This flange drives a welding frame from a reducer, and collects the weld current. Sizes are from the axis and the back face.

- Behind: an insulating disc with a 64.8 mm pilot, 4 high.
- In front, at 30 mm: a hub with a 65 H7 recess, 5 deep; six M12 at x −50, 0, 50, y ±80; a 10 mm dowel at (−25, 80).
- Nine M12 in 15 mm sleeves, in threes at 12 mm round centres at radius 59, 60°, 180° and 300°, one of each inward. Each three sit in a cup 51.6 × 21.5 deep, 8 mm from the back.
- Two drive bushes at radius 78, 32° and 208°: 18.5 across, flats 16.04 apart, up to 0.32 off radially.
- Two 25 × 50 brushes on the back, radius 124, 250 A each.
- An 8 mm radial zero pin at 180°, 6 mm behind the front.
- A grease port at radius 78, 0°, emptied at the rim.
- A fixed bracket at radius 150; keep 10 clear.
- 2,695 N m peak; 200 a year.

The brushes' corners reach out to about 139 mm and the bracket wants 10 mm of air, so the disc is 280 across. I use C45, flame cut and turned on both sides, for the threads and the loaded slots. The back stays bare where the brushes run.

Three 52 mm pockets take the cups and leave an 8 mm floor under the bolts.

Each bush sits in a radial slot, 16 wide and 23 long. Its 6.5 mm corners suit a 12 mm cutter and leave 10 mm of straight flank for a 9.2 mm flat. The bush can therefore settle 0.39 mm either way along the radius, yet has almost no play in the driving direction. Pockets, slots and zero notch are milled in one set-up.

The notch is as wide as the pin but 12 mm deep, so only the angle is fixed. The front pilot is 64.96 × 4, short of the hub's recess, so the faces meet first. The grease port turns at half thickness and leaves by the rim.

The model, in FreeCAD:

```python
"""Head flange. The brushes run on its back, z = 0."""

import math
import FreeCAD as App
import Part
from FreeCAD import Vector

FIT = 0.04  # play of a pilot in its H7 bore
LEAD_IN = 1


def polar(radius, angle):
    return radius * math.cos(math.radians(angle)), radius * math.sin(math.radians(angle))


def on_ray(radius, angle, points):
    """Points that are given outward and sideways from a place on a circle."""
    return [polar(math.hypot(radius + x, y), angle + math.degrees(math.atan2(y, radius + x))) for x, y in points]


def grid(xs, ys):
    return [(x, y) for x in xs for y in ys]


def both(value):
    return -value, value


HUB_BOLTS = grid((-50, 0, 50), both(80))
HUB_DOWEL = 10
HUB_DOWEL_DEPTH = 14
FLANGE_DOWEL_AT = (-25, 80)
PILOT_D, PILOT_H, PILOT_DEPTH = 65, 4, 5
FLANGE_D, FLANGE_T = 280, 30
GROUP_RADIUS, GROUP_ANGLES = 59, (60, 180, 300)
GROUP_BOLTS = [polar(12, 180 + 120 * k) for k in range(3)]  # x runs outward
POCKETS, POCKET_D, POCKET_FLOOR = [polar(GROUP_RADIUS, a) for a in GROUP_ANGLES], 52, 8
COLLAR_HOLE = 15.5
DOWEL_RADIUS, CARRIER_HOLE_ANGLES = 78, (32, 152, 208, 328)
DOWEL_ANGLES = CARRIER_HOLE_ANGLES[::2]  # the bushes take dowels in two of the four H7 holes of the reducer's output, 176 degrees apart
BUSH_SLOT_L, BUSH_SLOT_W, BUSH_SLOT_R = 23, 16, 6.5
MASTER_PIN = 8
MASTER_NOTCH = 14
MASTER_DEPTH = 12
OUTPUT_BOLTS = [p for a in GROUP_ANGLES for p in on_ray(GROUP_RADIUS, a, GROUP_BOLTS)]
GREASE_WAY, GREASE_PORT, GREASE_THREAD = 7, 5, 11  # M8 x 1 at the mouths
OUTLET_RADIUS, OUTLET_Z = 78, FLANGE_T / 2
OUTLET_AT = polar(OUTLET_RADIUS, 0)


def bore(part, points, d, start, end):
    """Holes along z through the part that is being built."""
    return part.cut([Part.makeCylinder(d / 2, end - start, Vector(x, y, start)) for x, y in points])


def grease_way(part, place, length):
    """A cross drilling from a rim, with the thread for its plug."""
    inward = Vector(-place.x, -place.y, 0).normalize()
    start = place - inward  # 1 mm outside the rim
    way = Part.makeCylinder(GREASE_WAY / 2, 1 + length + GREASE_WAY / 2, start, inward)
    thread = Part.makeCylinder(8 / 2, 1 + GREASE_THREAD, start, inward)
    return part.cut(way).cut(thread)


def half_section(points):
    """The face of a turned piece, from its (radius, z) corners."""
    corners = [Vector(r, 0, z) for r, z in points]
    return Part.Face(Part.makePolygon(corners + corners[:1]))


def pilot(z, play=FIT):
    """The corners of a pilot that stands on the face z, from its root to the axis."""
    r, end = (PILOT_D - play) / 2, z + PILOT_H
    return [(r, z), (r, end - LEAD_IN / 2), (r - LEAD_IN / 2, end), (0, end)]


def bush_slot(angle):
    """A rounded slot through the flange, with its length along the ray."""
    slot = Part.makeBox(BUSH_SLOT_L, BUSH_SLOT_W, FLANGE_T, Vector(DOWEL_RADIUS - BUSH_SLOT_L / 2, -BUSH_SLOT_W / 2, 0))
    upright = [e for e in slot.Edges if abs(e.CenterOfMass.z - FLANGE_T / 2) < 0.01]
    slot = slot.makeFillet(BUSH_SLOT_R, upright)
    return slot.rotated(Vector(0, 0, 0), Vector(0, 0, 1), angle)


rim, seat, c = FLANGE_D / 2, PILOT_D / 2, LEAD_IN
section = half_section([(0, PILOT_DEPTH), (seat, PILOT_DEPTH), (seat, c), (seat + c, 0), (rim - c, 0), (rim, c), (rim, FLANGE_T - c), (rim - c, FLANGE_T), *pilot(FLANGE_T)])
flange = section.revolve(Vector(0, 0, 0), Vector(0, 0, 1), 360)
flange = bore(flange, POCKETS, POCKET_D, POCKET_FLOOR, FLANGE_T)
flange = bore(flange, OUTPUT_BOLTS, COLLAR_HOLE, 0, POCKET_FLOOR)

flange = flange.cut([bush_slot(a) for a in DOWEL_ANGLES])
slot_centres = [Vector(*polar(DOWEL_RADIUS, a), FLANGE_T) for a in DOWEL_ANGLES]
slot_mouths = [
    e for e in flange.Edges
    if abs(e.CenterOfMass.z - FLANGE_T) < 0.01
    and any(e.CenterOfMass.distanceToPoint(p) < BUSH_SLOT_L / 2 + 0.1 for p in slot_centres)
]
flange = flange.makeChamfer(LEAD_IN / 2, slot_mouths)

flange = bore(flange, HUB_BOLTS, 12, 0, FLANGE_T)
flange = bore(flange, [FLANGE_DOWEL_AT], HUB_DOWEL, FLANGE_T - HUB_DOWEL_DEPTH, FLANGE_T)
flange = bore(flange, [OUTLET_AT], GREASE_PORT, 0, OUTLET_Z)
flange = grease_way(flange, Vector(rim, 0, OUTLET_Z), rim - OUTLET_RADIUS)

# the notch for the mastering pin
r = MASTER_PIN / 2
outer, inner = -rim - MASTER_NOTCH, -rim + MASTER_NOTCH
p1 = Vector(outer, -r, FLANGE_T)
p2 = Vector(inner - r, -r, FLANGE_T)
p3 = Vector(inner, 0, FLANGE_T)
p4 = Vector(inner - r, r, FLANGE_T)
p5 = Vector(outer, r, FLANGE_T)
notch = Part.Wire([
    Part.LineSegment(p1, p2).toShape(),
    Part.Arc(p2, p3, p4).toShape(),
    Part.LineSegment(p4, p5).toShape(),
    Part.LineSegment(p5, p1).toShape(),
])
flange = flange.cut(Part.Face(notch).extrude(Vector(0, 0, -MASTER_DEPTH)))

result = flange
Part.show(result)
```
